A climbing robot walks on two of these three-spoked hubs, 20 a year. Datum: the hub's centre.

- Axle: 3 mm, with a flat 0.5 mm deep facing away from the first spoke. The flat runs from a shoulder 2.55 mm inboard to the end 2.5 mm outboard. A tapped M1.6 hole crosses it at the datum, square to the flat.
- Three feet hinge on 1.95 mm pins at 18 mm radius. Their cheeks stand 6.1 mm apart. Each has a 29 mm disc whose top lies 4.5 mm from the pin.
- Each foot leans up to 63.3° both ways in use, and must be stopped before 75°.
- A 1 mm peg in each foot, 7.4 mm from its pin, reaches to 1.95 mm past the hub's middle plane. A latex ring, 7.9 × 0.7 mm, pulls it towards the next spoke with up to 0.9 N.

Blocked torque is 0.85 N m, which one hub may have to take alone, and a foot pulls with 6 N. No grease. Both hubs must stay in phase.

Grooves, pockets and studs inside a 5.5 mm plate suit sintering, so the hub is PA12 with its ankle holes reamed in a jig. The thickness leaves 0.3 mm beside each cheek.

The axle's flat gives the phase. It can't carry the torque: 0.85 N m on a flat 2.2 mm wide would press the nylon with over 400 MPa at its edge. An M1.6 × 10 screw therefore goes right through the axle as a cross pin. It bears on at least 3.4 mm of nylon on each side, at roughly 25 MPa, and also draws the hub onto the flat. Its bending needs a test.

Spoke tips have a 4 mm radius and clear the foot's disc by 0.5 mm. Between them the edge is slightly hollow, 2.5 mm outside the line of the ankles. A foot's rim meets it at a lean of about 68°.

Each latex ring lies in a 1.5 mm groove and hooks over a headed stud. Curved notches let the pegs swing.

The part in CadQuery (millimetres):

```python
"""Wheel hub. The first spoke lies on +x, and the axle's flat looks the other way. On both hubs +z points to the robot's right."""

import math
import cadquery as cq

SIDES = 1, -1  # right, left


def polar(radius, angle, centre=(0, 0)):
    return centre[0] + radius * math.cos(math.radians(angle)), centre[1] + radius * math.sin(math.radians(angle))


LEAD_IN = 0.3
AXLE_D = 3
END_FLAT_R = AXLE_D / 2 - 0.5  # under each wheel hub
SPOKES = 3
ANKLE_R = 18
HUB_T, TIP_R, VALLEY_R = 5.5, 4, 11.5
HUB_PLAY = 0.2  # on the round of its D bore
HUB_SCREW_L = 10
HUB_SCREW_SEAT = 5
HUB_SCREW_HOLE_D, HUB_COUNTERBORE_D = 1.7, 3.4
ANKLE_SPAN = 2 * ANKLE_R * math.sin(math.pi / SPOKES)
ANKLE_D = 2
LEG_EDGE_R = 0.5
FOOT_PEG_R = 7.4
STUD = 22.5, 1.2  # the band's hook on the hub: along and outside the line from an ankle to the next
STUD_D, STUD_HEAD_D, STUD_HEAD_T, STUD_POCKET_D = 1.6, 2.6, 0.8, 5.2
GROOVE_W = 1.5
GROOVE_R = 1.7
NOTCH_R = 0.9
FLAT_LEAN = 180 / SPOKES  # two neighbouring pads lie in one plane
STOP_LEAN = FLAT_LEAN + 8  # the foot's rim meets the hub's edge, within 2 degrees as sintered: it can't flip over, and no step reaches this stop
VALLEY = VALLEY_R - ANKLE_R * math.cos(math.pi / SPOKES)
EDGE_R = ((ANKLE_SPAN / 2) ** 2 + VALLEY**2 - TIP_R**2) / (2 * (TIP_R - VALLEY))  # of the hub's hollow edges


def on_edge(along, out, spoke=0):
    """A point of the hub, measured along and outside the line from an ankle to the one that leads it."""
    angle = -spoke * 360 / SPOKES
    return polar(out, angle - FLAT_LEAN, polar(along, angle - FLAT_LEAN - 90, polar(ANKLE_R, angle)))


def foot_peg(lean, spoke=0, radius=FOOT_PEG_R):
    """Where the peg of a foot lies on the hub, at that lean."""
    angle = -spoke * 360 / SPOKES
    return polar(radius, angle - lean - 90, polar(ANKLE_R, angle))


blend = math.degrees(math.asin(ANKLE_SPAN / 2 / (EDGE_R + TIP_R)))
along, out = polar(TIP_R, 90 - blend)
outline = cq.Workplane("XY").moveTo(*on_edge(along, out))
for k in range(SPOKES):
    outline = outline.threePointArc(on_edge(ANKLE_SPAN / 2, VALLEY, k), on_edge(ANKLE_SPAN - along, out, k))
    outline = outline.threePointArc(polar(ANKLE_R + TIP_R, -(k + 1) * 360 / SPOKES), on_edge(along, out, k + 1))
hub = (
    outline.close()
    .extrude(HUB_T / 2, both=True)
    .faces("|Z")
    .edges()
    .fillet(LEG_EDGE_R)
    .faces(">Z")
    .workplane(origin=(0, 0, 0))
    .polarArray(ANKLE_R, 0, 360, SPOKES)
    .hole(ANKLE_D)
    .faces("|Z")
    .edges(cq.selectors.RadiusNthSelector(0))
    .chamfer(LEAD_IN)
)

# the foot's peg swings into this notch
far, near = FOOT_PEG_R + NOTCH_R, FOOT_PEG_R - NOTCH_R
for k in range(SPOKES):
    notch = (
        cq.Workplane("XY")
        .moveTo(*foot_peg(STOP_LEAN, k, far))
        .threePointArc(foot_peg(STOP_LEAN / 2, k, far), foot_peg(0, k, far))
        .tangentArcPoint(foot_peg(0, k, near), relative=False)
        .threePointArc(foot_peg(STOP_LEAN / 2, k, near), foot_peg(STOP_LEAN, k, near))
        .tangentArcPoint(foot_peg(STOP_LEAN, k, far), relative=False)
        .close()
        .extrude(HUB_T / 2, both=True)
    )
    hub = hub.cut(notch)

# the return band lies in a groove along each edge
for k in range(SPOKES):
    groove = (
        cq.Workplane("XY")
        .polyline([foot_peg(STOP_LEAN, k), on_edge(*STUD, k), on_edge(STUD[0], 2 * TIP_R, k), on_edge(FOOT_PEG_R - 1.5, TIP_R + 1, k)])
        .close()
        .offset2D(GROOVE_R)
        .extrude(GROOVE_W / 2, both=True)
    )
    hub = hub.cut(groove)

# Each band is hooked over a headed stud, in a pocket that is open to the left face and to the edge
studs = [on_edge(*STUD, k) for k in range(SPOKES)]
pocket_floor = cq.Workplane("XY", origin=(0, 0, GROOVE_W / 2)).pushPoints(studs)
left_face = cq.Workplane("XY", origin=(0, 0, -HUB_T / 2)).pushPoints(studs)
hub = hub.cut(pocket_floor.circle(STUD_POCKET_D / 2).extrude(-HUB_T))
hub = hub.union(left_face.circle(STUD_D / 2).extrude((HUB_T + GROOVE_W) / 2))
hub = hub.union(left_face.circle(STUD_HEAD_D / 2).extrude(STUD_HEAD_T))

# D bore; the floor of its lead-in meets the axle's shoulder
bore = (AXLE_D + HUB_PLAY) / 2
half_flat = math.sqrt(bore**2 - END_FLAT_R**2)
hub = hub.cut(
    cq.Workplane("XY")
    .moveTo(-END_FLAT_R, -half_flat)
    .threePointArc((bore, 0), (-END_FLAT_R, half_flat))
    .close()
    .extrude(HUB_T / 2, both=True)
)
for side in SIDES:
    hub = hub.cut(
        cq.Workplane(
            obj=cq.Solid.makeCone(
                bore + LEAD_IN / 2, bore - LEAD_IN / 2, LEAD_IN, cq.Vector(0, 0, side * HUB_T / 2), cq.Vector(0, 0, -side)
            )
        )
    )
screw_seat = cq.Workplane("YZ", origin=(-HUB_SCREW_SEAT, 0, 0))
hub = hub.cut(screw_seat.circle(HUB_COUNTERBORE_D / 2).extrude(-VALLEY_R))
hub = hub.cut(screw_seat.circle(HUB_SCREW_HOLE_D / 2).extrude(HUB_SCREW_L + 1))

result = hub
```
